Background: a heater's combustion chamber, a tube of 150 mm outside diameter, hangs in the middle of a round outer shell. This part carries it; each heater has two, so 120,000 a year are needed. Distances are from the tube's axis.

- The shell splits on the level of the axis. Its flanges clamp this part, with ST4.2 screws 111 mm out on each side.
- Along the tube there is 28 mm of room between the flanges' shoulders; sideways there is 118 mm.
- A heat sleeve of 85.5 mm inside radius surrounds the chamber. The part may leave it only at the split.
- The chamber with all it carries weighs about 2 kg, and jerks in carrying double that.
- The tube runs at about 680 °C, while the painted flanges must stay cool.
- The part is welded to the tube.

The tube wants wide support and the flanges want little heat. A narrow strip pressed to a half round gives both. It hugs the lower half of the tube at 75 mm radius and ends in two flat ears, 116.5 mm out, with 5 mm holes for the screws.

I choose stainless 430, 1.5 mm thick and 24 mm wide. It welds to the tube and conducts about half as well as mild steel. Each ear then carries roughly 25 W/mK × 36 mm² × 600 K ÷ 27.5 mm = 20 W toward the shell, which the fan's air can take away.

Jerked, the chamber pulls with 40 N, or 10 N on each ear. Over 27.5 mm of free length that bends it to about 31 MPa at the clamp.

The strip is blanked, pressed and pierced. Inside bends of 3 mm, twice the thickness, lead into the ears.

The part in CadQuery (millimetres):

```python
"""Chamber saddle."""

import math
import cadquery as cq

EAR_Y = 116.5
SCREW_Y = 111
HANGER_T = 1.5
CLEAR = 5
CHAMBER_R = 75
SADDLE_W, SADDLE_BEND = 24, 3

# The bends of the underside and of the top share their centres
under_r = CHAMBER_R + HANGER_T
bend_z = -HANGER_T - SADDLE_BEND
bend_y = math.sqrt((under_r + SADDLE_BEND) ** 2 - bend_z**2)
cos_a = bend_y / (under_r + SADDLE_BEND)
sin_a = bend_z / (under_r + SADDLE_BEND)

result = (
    cq.Workplane("YZ")
    # top, from ear to ear
    .moveTo(-EAR_Y, 0)
    .lineTo(-bend_y, 0)
    .tangentArcPoint((-CHAMBER_R * cos_a, CHAMBER_R * sin_a), relative=False)
    .threePointArc((0, -CHAMBER_R), (CHAMBER_R * cos_a, CHAMBER_R * sin_a))
    .tangentArcPoint((bend_y, 0), relative=False)
    .lineTo(EAR_Y, 0)
    # underside, and back
    .lineTo(EAR_Y, -HANGER_T)
    .lineTo(bend_y, -HANGER_T)
    .tangentArcPoint((under_r * cos_a, under_r * sin_a), relative=False)
    .threePointArc((0, -under_r), (-under_r * cos_a, under_r * sin_a))
    .tangentArcPoint((-bend_y, -HANGER_T), relative=False)
    .lineTo(-EAR_Y, -HANGER_T)
    .close()
    .extrude(SADDLE_W / 2, both=True)
    .edges("|Z")
    .fillet(3)
    .faces(">Z")
    .workplane(origin=(0, 0, 0))
    .pushPoints([(0, -SCREW_Y), (0, SCREW_Y)])
    .hole(CLEAR)
)
```
